The rear body of a tilting camera head. Origin on the tilt axis; x right, y ahead, z up, head level.

- Bearings: round 5.45 seats in walls from x ±9.05 to ±10.55. Nothing else may pass x ±9.05.
- Stops: level, at y −8.9, z 6.1 to 8.3, x −4.4 and 4.8. Looking straight down (90°), at y −8.9, z −7.8 to −5.4, x −5.4 to −3.2. Drive torque there is 17 mN m.
- Buffers behind the head: they reach forward to y −9.0 at the foot and −9.1 at the axis's height, z −7.8 to 1.5, x −5.4 to −3.2 and 4.2 to 6.3. The head must turn clear of them.
- Drive gear: a sector, x 6.5–8.6, tip radius 9, with teeth only at the lower rear and a hub 8.6 across. No part of it passes y 4.3 or z 4.3. Bore 6.4 with flats 5.4 apart, above and below the axis. Its pinion reaches forward to y −8.1.
- Front piece: meets at y 7.7, with an eight-sided spigot 14.8 × 15.1, 1.5 deep.
- Camera: 8 × 8, back at y 3.2. Its 4.5 wide ribbon leaves downward near the axis, at x 1.2, and must swing freely.

The head weighs under 4 g and sees 10 g. 0–40 °C; 200,000 a year.

The head must turn close to its neighbours, so its lower rear is round about the axis at 8.9 mm. Above and in front it is square. The flat back lands on the level stops, and the flat underside lands on the other stop after 90°.

ABS with 1.25 mm walls, 1.05 mm just ahead of the gear, holds the bearings true. The mould opens along the tilt axis, which forms both trunnions and the gear's side. A slide from the front forms the hollow and the ribbon's opening.

The trunnions are 5.2 mm, with 0.25 mm of play, and are cored 3.2 mm to avoid sinks. On the right the body is set in to x 5.9 to clear the pinion. A shoulder there seats the gear, and a key 0.06 mm oversize with two flats carries the torque.

The ribbon's opening is 5.5 mm wide, starts 2.5 mm below the axis and runs out through the underside. The corners of the hollow and of the gear's recess have a 0.6 mm radius. The trunnions' roots and the corners of the ribbon's opening are sharp; 5 N at a lever of 1.8 mm bends a trunnion's root with only 0.8 MPa.

The part in CadQuery (millimetres):

```python
"""Camera housing."""

import math
import cadquery as cq

SIDES = (-1, 1)
DRAFT = 0.6  # degrees, on the head's outer faces
HEAD_WALL = 1.25
TRUNNION_D = 5.2
TRUNNION_END = 11.2
HEAD_HALF_W, HEAD_R, HEAD_FLAT, HEAD_FRONT = 8.75, 8.9, 5.8, 7.7
HEAD_CORNER = 0.6  # radius of the corners in the hollow and in the gear's recess
RIBBON_X, RIBBON_W, RIBBON_Z = 1.2, 5.5, -2.5  # the head's opening for the ribbon, and its upper edge
GEAR_X = 6.5
GEAR_RECESS = 4.7
KEY_D = 6.4
KEY_FLATS = 5.4
RECESS_X = GEAR_X - 0.6  # the head's side stands clear of the pinion


def tan(degrees):
    return math.tan(math.radians(degrees))


def polar(radius, degrees):
    return radius * math.cos(math.radians(degrees)), radius * math.sin(math.radians(degrees))


def rod(d, x0, x1):
    return cq.Workplane("YZ", origin=(x0, 0, 0)).circle(d / 2).extrude(x1 - x0)


def head_profile(x, inset, front):
    """The head in side view: square above and in front, round about its axis at the lower rear."""
    r = HEAD_R - inset
    return (
        cq.Workplane("YZ", origin=(x, 0, 0))
        .moveTo(front, r)
        .lineTo(-r, r)
        .lineTo(-r, 0)
        .threePointArc(polar(r, 225), (0, -r))
        .lineTo(front, -r)
        .close()
    )


def head_octagon(y, inset):
    w, h, cut = HEAD_HALF_W - inset, HEAD_R - inset, HEAD_HALF_W - HEAD_FLAT - 0.6 * inset
    points = [
        (sx * u, y, sz * v)
        for sx, sz, flip in ((1, 1, 1), (-1, 1, -1), (-1, -1, 1), (1, -1, -1))
        for u, v in ((w, h - cut), (w - cut, h))[::flip]
    ]
    return cq.Wire.makePolygon(points, close=True)


def head_room(wall):
    """The head's hollow, which opens to the front."""
    room = cq.Solid.makeLoft([head_octagon(HEAD_FRONT + 1, wall), head_octagon(-HEAD_R, wall + 0.2)], True)
    gear_side = []
    for y, e in ((GEAR_RECESS + wall - 0.2, 0), (-10, 0.15)):
        x, z = RECESS_X - wall - e, GEAR_RECESS + wall + e
        gear_side.append(cq.Wire.makePolygon([(x, y, z), (12, y, z), (12, y, -12), (x, y, -12)], close=True))
    return (
        cq.Workplane(obj=room)
        .intersect(head_profile(-10, wall, HEAD_FRONT + 1).extrude(20))
        .cut(cq.Solid.makeLoft(gear_side, True))
    )


def gear_recess():
    """Room for the gear in the head's right side, with round corners."""
    return (
        cq.Workplane("XY", origin=(RECESS_X, -12, -12))
        .box(12 - RECESS_X, GEAR_RECESS + 12, GEAR_RECESS + 12, centered=False)
        .edges()
        .fillet(HEAD_CORNER)
    )


def key_shape(x0, x1, more=0.0):
    flats = cq.Workplane("YZ", origin=(x0, 0, 0)).rect(2 * KEY_D, KEY_FLATS + more).extrude(x1 - x0)
    return rod(KEY_D + more, x0, x1).intersect(flats)


def ribbon_slot():
    """The ribbon leaves from near the tilt axis."""
    sections = []
    for y, e in ((-HEAD_R - 0.2, 0), (HEAD_FRONT + 0.5, 0.2)):
        x0, x1 = (RIBBON_X + s * (RIBBON_W / 2 + e) for s in SIDES)
        z0, z1 = -HEAD_R - 0.6 - e, RIBBON_Z + e
        sections.append(cq.Wire.makePolygon([(x0, y, z0), (x0, y, z1), (x1, y, z1), (x1, y, z0)], close=True))
    return cq.Solid.makeLoft(sections, True)


# its corners are round
shelled = head_room(HEAD_WALL + HEAD_CORNER).solids().shell(HEAD_CORNER)
hollow = cq.Solid.makeSolid(shelled.solids().val().outerShell())

housing = cq.Workplane(
    obj=cq.Solid.makeLoft(
        [head_profile(x, abs(x - HEAD_FLAT) * tan(DRAFT), HEAD_FRONT).val() for x in (-HEAD_HALF_W, HEAD_FLAT, HEAD_HALF_W)],
        True,
    )
)
for sx in SIDES:  # chamfers on the long edges
    for sz in SIDES:
        housing = housing.cut(
            cq.Workplane("XZ")
            .polyline([
                (sx * (HEAD_FLAT - 1), sz * (HEAD_R + 1)),
                (sx * (HEAD_HALF_W + 1), sz * (HEAD_R + 1)),
                (sx * (HEAD_HALF_W + 1), sz * (HEAD_R + HEAD_FLAT - HEAD_HALF_W - 1)),
            ])
            .close()
            .extrude(10, both=True)
        )
housing = housing.cut(gear_recess()).cut(hollow)

# the gear's shoulder and key
housing = housing.union(rod(KEY_D + 1.2, RECESS_X, GEAR_X)).union(key_shape(GEAR_X, HEAD_HALF_W, 0.06))

trunnion = rod(TRUNNION_D, HEAD_HALF_W, TRUNNION_END).faces(">X").edges().chamfer(0.3)
housing = housing.union(trunnion).union(trunnion.mirror("YZ"))
for s, floor in ((1, RECESS_X), (-1, HEAD_HALF_W)):
    depth = TRUNNION_END - floor
    housing = housing.cut(
        cq.Solid.makeCone(1.6, 1.6 - depth * tan(1), depth, cq.Vector(s * TRUNNION_END, 0, 0), cq.Vector(-s, 0, 0))
    )
housing = housing.cut(ribbon_slot())

result = housing
```
